This piece carries a robot vacuum's right drive wheel on a sprung arm and houses its gears. Positions in mm: (rearward of wheel axis, above floor); s is outward from the robot's centreline.

1. Wheel axis (0, 36): bearing 8 × 16 × 5 at s 126–131; tyre ends at s 130.5.
2. Motor face s 131 at (−45.5, 64.4): 27.7 can, 10 spigot, M2.5 holes 16 apart, square to the gear line.
3. Gears at s 133–143: diameter 34.6 on the wheel axis, 29.5 at (−18.3, 47.4), 22.6 at (−33.6, 57). The last two turn on 2 mm pins.
4. Cover from s 143: 2.8 holes for 2.5 × 8 thread-forming screws at (−30, 27), (−50, 44), (−8, 64), the first and last recessed 4.5 × 0.8; 4 mm hole at (−58, 79.2).
5. Chassis pin, 4 mm, at (−48, 24), free from s 111. Swing 29° down; chassis stops at heights 58 above the axle and 30.7 ahead of the pin.
6. Spring hook, 5.4 inside, at (−58, 79.2), s 138: 7.3 N rearward.
7. Floor load 21 N. 200,000 yearly.

Making the gearbox case and the suspension arm one piece keeps the wheel bearing, the motor, the pivot and the gear pins' inner ends in one moulding, which sets the gear centres. I mould it in PA6, which takes knocks well. The case opens outward and the bearing boss and pivot sleeve point inward, so a plain two-part mould forms it.

The floor is 2 mm thick with 1.8 mm walls, 10 mm high, round the gears. The wheel bearing presses into a 21 mm boss on the inner side. A long sleeve runs in along the pivot pin to s 111 and steadies the arm against tilting. A nose on it, its round tip centred 10 mm ahead, meets the lower stop. A flat top at height 58 meets the upper one.

The spring hooks on a 4 mm peg whose tip the cover supports. Over that 10 mm span the bending is 7.3 × 10 / 4 = 18 N mm, about 3 MPa.

Hollow noses on two of the three screw bosses locate the cover. The middle gear next to the motor runs on a small raised boss.

The part in CadQuery (millimetres):

```python
"""Right wheel arm: x runs rearward from the wheel axis, y up from the floor, and z is -s. It is drawn as the left arm, with z = s, and then mirrored."""

import math
import cadquery as cq

DRAFT = 0.6  # degrees
SLOPE = math.tan(math.radians(DRAFT))
PLAY = 0.2  # running fit of moulded pieces
TIGHT = 0.06  # press fit in plastic
LEAD, DOWEL_D, DOWEL_H = 0.4, 4.4, 0.7  # lead-in chamfers, and the noses that locate a gearbox's cover
PILOT = 2
CLEAR = 2.8
BOSS = 5.5
PILOT_DEPTH = 9
PIN, PIN_PLAY = 2, 0.1  # gear pins, ISO 2338; a pin that is shut in slips into its holes
BEARING_688 = (8, 10.6, 16, 5)  # bore, inner ring, outside, width


def polar(radius, angle, centre=(0, 0)):
    return (centre[0] + radius * math.cos(math.radians(angle)), centre[1] + radius * math.sin(math.radians(angle)))


def heading(a, b):
    return math.degrees(math.atan2(b[1] - a[1], b[0] - a[0]))


def belt(height, *circles):
    """The outline of a taut band round circles (x, y, r), taken anticlockwise."""
    pairs = list(zip(circles, circles[1:] + circles[:1]))
    ways = [heading(a, b) - math.degrees(math.acos((a[2] - b[2]) / math.dist(a[:2], b[:2]))) for a, b in pairs]
    band = cq.Workplane("XY", origin=(0, 0, height))
    for i, (c, start, end) in enumerate(zip(circles, ways[-1:] + ways[:-1], ways)):
        first, middle, last = [polar(c[2], start + (end - start) % 360 * k, c) for k in (0, 0.5, 1)]
        band = band.lineTo(*first) if i else band.moveTo(*first)
        band = band.threePointArc(middle, last)
    return band.close()


def discs(d, places, start, end, draft=DRAFT):
    """Round prisms from one height to another; they narrow toward the end by the draft."""
    return cq.Workplane("XY", origin=(0, 0, start)).pushPoints(places).circle(d / 2).extrude(end - start, taper=draft)


def bores(d, places, mouth, throat):
    """Cored holes that narrow from their mouth to the diameter d."""
    return discs(d + 2 * abs(mouth - throat) * SLOPE, places, mouth, throat)


def lead_in(d, places, mouth, inward):
    """Chamfers the mouths of bores; inward: +1 or -1 along z."""
    return discs(d + 2 * LEAD, places, mouth, mouth + inward * (LEAD + 0.1), 45)


def apart(stage):
    """The centre distance of a gear stage (module, pinion, wheel)."""
    return stage[0] * (stage[1] + stage[2]) / 2


CAN_D = 27.7
CAN_BOSS = 10
CAN_HOLES = 8
TYRE_D = 72
AXLE = (0, TYRE_D / 2)
ARM_PIVOT = (-48, 24)
PIVOT_PIN = 4
WHEEL_STAGES = ((0.5, 12, 44), (0.6, 12, 48), (0.8, 12, 42))  # module, pinion, wheel: 51:1
TRAIN_ANGLE = 148
ARM_IN, ARM_FLOOR, ARM_TOP, ARM_OUT, ARM_WALL = 131, 133, 143, 145, 1.8
GEAR_BOSS = 4.6
SLEEVE_START = 111
STOP_NOSE, NOSE_R, ARM_STOP_Z = 10, 1.8, 58
SPRING_Z = 79.2
WHEEL_SPRING_D = 6.6
PEG_NECK = 4
SPRING_PEG = (-58, SPRING_Z)
SPRING_SHELF = SPRING_Z - WHEEL_SPRING_D / 2 - 0.2
ARM_SCREWS = [(-30, 27), (-50, 44), (-8, 64)]
GEAR_2 = polar(apart(WHEEL_STAGES[2]), TRAIN_ANGLE, AXLE)
GEAR_1 = polar(apart(WHEEL_STAGES[1]), TRAIN_ANGLE, GEAR_2)
WHEEL_MOTOR = polar(apart(WHEEL_STAGES[0]), TRAIN_ANGLE, GEAR_1)
WHEEL_MOTOR_HOLES = [polar(CAN_HOLES, TRAIN_ANGLE + a, WHEEL_MOTOR) for a in (90, -90)]


def arm_block(start, end, inset=0, draft=0):
    """The arm's outline as a solid; a negative draft widens it toward the end."""
    height = end - start
    box = belt(
        start,
        (*AXLE, 20.4 - inset),
        (*ARM_SCREWS[2], 6.5 - inset),
        (*WHEEL_MOTOR, 15.5 - inset),
        (*ARM_PIVOT, 7.5 - inset),
    ).extrude(height, taper=draft)
    r = 2.5
    corners = [(r, 40 + r), (17 - r, 40 + r), (17 - r, ARM_STOP_Z - r), (r, ARM_STOP_Z - r)]
    stop = belt(start, *[(x, y, r - inset) for x, y in corners]).extrude(height, taper=draft)
    shelf = SPRING_SHELF - inset
    below_spring = (
        cq.Workplane("XY", origin=(0, 0, start))
        .moveTo(0, shelf / 2)
        .rect(200, shelf)
        .extrude(height, taper=draft)
    )
    return box.union(stop).intersect(below_spring)


def spring_ear():
    ear = belt(ARM_IN, (*SPRING_PEG, 3.4), (SPRING_PEG[0] + 7, SPRING_PEG[1] - 11, 9))
    return ear.extrude(ARM_FLOOR - ARM_IN)


def make_left_wheel_arm():
    """Gearbox case and suspension arm in one."""
    _, ring, outside, width = BEARING_688
    arm = (
        arm_block(ARM_IN, ARM_FLOOR)
        .union(spring_ear())
        .union(discs(CAN_D, [WHEEL_MOTOR], ARM_IN, ARM_FLOOR, 0))
    )
    wall = arm_block(ARM_FLOOR, ARM_TOP, draft=1).cut(arm_block(ARM_FLOOR, ARM_TOP, ARM_WALL, -1))
    arm = (
        arm.union(wall)
        .union(discs(8, [ARM_PIVOT], ARM_FLOOR, ARM_TOP))
        .union(discs(PEG_NECK, [SPRING_PEG], ARM_FLOOR, ARM_OUT))  # the cover carries its tip
    )

    # Screw bosses, with their pilot holes at the end
    arm = arm.union(discs(BOSS + 2 * (ARM_TOP - ARM_FLOOR) * SLOPE, ARM_SCREWS, ARM_FLOOR, ARM_TOP))
    arm = arm.cut(discs(PILOT + 0.08, ARM_SCREWS, ARM_TOP, ARM_TOP - PILOT_DEPTH))

    # Hollow noses on screw bosses, which locate a cover
    arm = arm.union(discs(DOWEL_D, ARM_SCREWS[::2], ARM_TOP, ARM_TOP + DOWEL_H, 10))
    arm = arm.cut(discs(PILOT + 0.08, ARM_SCREWS[::2], ARM_TOP, ARM_TOP + DOWEL_H, 0))

    arm = arm.union(discs(outside + 5, [AXLE], ARM_IN, ARM_IN - width))  # bearing boss

    # sleeve with the lower stop
    nose = 2 * NOSE_R + 0.2
    lower_stop = (
        cq.Workplane("XY", origin=(ARM_PIVOT[0] - STOP_NOSE / 2, ARM_PIVOT[1], ARM_IN))
        .slot2D(STOP_NOSE + nose, nose)
        .extrude(SLEEVE_START - ARM_IN, taper=DRAFT)
    )
    arm = arm.union(discs(9, [ARM_PIVOT], ARM_IN, SLEEVE_START).union(lower_stop))

    arm = arm.union(discs(GEAR_BOSS, [GEAR_1], ARM_FLOOR, ARM_FLOOR + 1 - PLAY, 0))  # the first gear runs on it
    arm = arm.union(discs(PIN + 2.5, [GEAR_2], ARM_IN, ARM_IN - 1, 0))  # cap over one gear pin; the motor's rim shuts the other in
    arm = arm.cut(bores(outside - TIGHT, [AXLE], ARM_IN - width, ARM_IN))  # seat for a 688 bearing

    for d, places in (
        (ring + 2.4, [AXLE]),
        (CAN_BOSS + 0.1, [WHEEL_MOTOR]),
        (CLEAR, WHEEL_MOTOR_HOLES),
        (PIN + PIN_PLAY / 2, [GEAR_1, GEAR_2]),
    ):
        arm = arm.cut(discs(d, places, ARM_IN, ARM_FLOOR + 1, 0))

    arm = (
        arm.cut(lead_in(outside, [AXLE], ARM_IN - width, 1))
        .cut(lead_in(CAN_BOSS + 0.1, [WHEEL_MOTOR], ARM_IN, 1))
        .cut(lead_in(PIN, [GEAR_1], ARM_FLOOR + 1 - PLAY, -1))
        .cut(lead_in(PIN, [GEAR_2], ARM_FLOOR, -1))
    )
    for mouth in (SLEEVE_START, ARM_TOP):
        arm = arm.cut(bores(PIVOT_PIN + 0.1, [ARM_PIVOT], mouth, ARM_IN + 1))
    return arm


result = make_left_wheel_arm().mirror("XY")
```
